Each piston of our air drive pushes a pinion through a toothed rack. Design the bearing between the rack's back and the 75 mm aluminium cylinder in which it slides. There are two in a drive, so 6,000 a year.

The rack offers a flat seat 34 mm from the cylinder's axis. It is 20.3 mm long between two end walls, about 23 mm across and open at both sides, with a 3 mm hole, 4 mm deep, in its middle.

The stroke is 28.3 mm in about a second, in a greased bore. At 8 bar the piston's 3.5 kN reaches the teeth 18 mm off the axis, so it both tilts the rack and wedges it outward. The piston's guide ring is 48.4 mm from the seat's middle and up to 65 mm from the tooth contact. The bearing therefore takes up to 3.5 × (65 × tan 20° + 18) / 48.4 = 3.0 kN.

Acetal slides well on aluminium and keeps the rack's metal off the bore. A small pad needed 6,000 times a year suits injection moulding.

The outer face is curved to a radius of 37.45 mm, 0.05 mm less than the bore, so the load spreads over the whole pad and not along a line. At 20 × 18 mm the pressure is 3,000 / 360 = 8.3 MPa, which acetal carries at this slow speed. The pad is 3.45 mm thick in the middle and about 2.4 mm at its long edges.

The length leaves 0.15 mm of play at each end of the seat. The seat is open sideways, so a 2.8 mm peg, 3 mm long, drops into the rack's hole and keeps the pad centred while the piston goes in. From then on the cylinder holds it down, and it needs no screw or glue.

The sides have 2 degrees of draft and the corners a 2 mm radius.

CAD program (CadQuery, mm):

```python
"""Rack shoe."""

import cadquery as cq

CYLINDER_D = 75
SHOE_X = 34
SHOE_L = 20
PEG_D = 3

outline = cq.Sketch().rect(SHOE_L, 18).vertices().fillet(2)
cylinder = (
    cq.Workplane("YZ", origin=(-SHOE_L, 0, -SHOE_X))
    .circle((CYLINDER_D - 0.1) / 2)
    .extrude(2 * SHOE_L)
)
peg = cq.Workplane("XY").circle((PEG_D - 0.2) / 2).extrude(-3)

result = (
    cq.Workplane("XY")
    .placeSketch(outline)
    .extrude(5, taper=2)
    .intersect(cylinder)
    .union(peg)
)
```
